- Clamps the outer rings of a ball screw's bearing pair into their housing, so that the screw has no end float.
- Datum: end face of the housing, outward positive.
- The outer ring's face lies at −1.5, in a 28 mm bore, give or take the rings' width tolerance. It may be pressed between 23 and 28 mm diameter.
- Housing threads: four M3 on a 35 mm circle, at 0, 90, 180 and 270°.
- A lock nut of 22 mm diameter turns with the screw, from +4.5 outward.
- A fixed bore of 42 mm surrounds everything, and a coupling begins at +13.5.
- Thrust: up to 1,360 N outward, plus the pull of the screws.
- 600 needed a year.

The clamp must press the bearing and never bottom on the housing. The nose is therefore 2 mm long where the ring lies 1.5 mm deep, and 0.5 mm stays open under the flange. This gap absorbs the rings' width tolerance.

With the gap open, the screws bend the flange. Four M3 tightened to about 1 N m pull 6.7 kN in all, 4.8 mm outside the middle of the nose's rim. This tries to roll the ring inside out, with 6,700 × 4.8 / 2π = 5,100 N mm. At a screw hole the section modulus is about 23 mm³, so the stress is some 220 MPa. The thrust adds at most 1,360 N to the pull: 8,060 × 4.8 / 2π = 6,160 N mm, or some 270 MPa. C45 steel yields above 300 MPa.

The nose is 27.9 mm, to enter the 28 mm bore. The 23 mm hole leaves the lock nut 0.5 mm all round. The 41 mm rim clears the surrounding bore by the same amount. It is a plain round piece, turned off the bar, drilled and blackened.

The model, in build123d:

```python
"""Bearing retainer. z = 0 is the flange's outer face, 5 mm outside the housing's end face; z points outward."""

from math import cos, radians, sin
from build123d import *

CLEARANCE = {3: 3.4, 4: 4.5, 5: 5.5}
EDGE_R = 0.4
FIXED_D = 28
SHOULDER_BORE = 23
RETAINER_D = 41
RETAINER_T = 4.5
RETAINER_CIRCLE = 35
NOSE_D = FIXED_D - 0.1
NOSE_L = 2


def polar(diameter, angles):
    return [(diameter / 2 * cos(radians(a)), diameter / 2 * sin(radians(a))) for a in angles]


RETAINER_SCREWS = polar(RETAINER_CIRCLE, (0, 90, 180, 270))
DOWN = (Align.CENTER, Align.CENTER, Align.MAX)


def drilled(diameter, depth):
    Cylinder(diameter / 2, depth, align=DOWN, mode=Mode.SUBTRACT)


with BuildPart() as retainer:
    Cylinder(RETAINER_D / 2, RETAINER_T, align=DOWN)
    Cylinder(NOSE_D / 2, RETAINER_T + NOSE_L, align=DOWN)
    drilled(SHOULDER_BORE, RETAINER_T + NOSE_L)
    ends = retainer.edges().filter_by(GeomType.CIRCLE).group_by(Axis.Z)
    chamfer(ends[0] + ends[-1], EDGE_R)
    with Locations(*RETAINER_SCREWS):
        drilled(CLEARANCE[3], RETAINER_T)

result = retainer.part
```
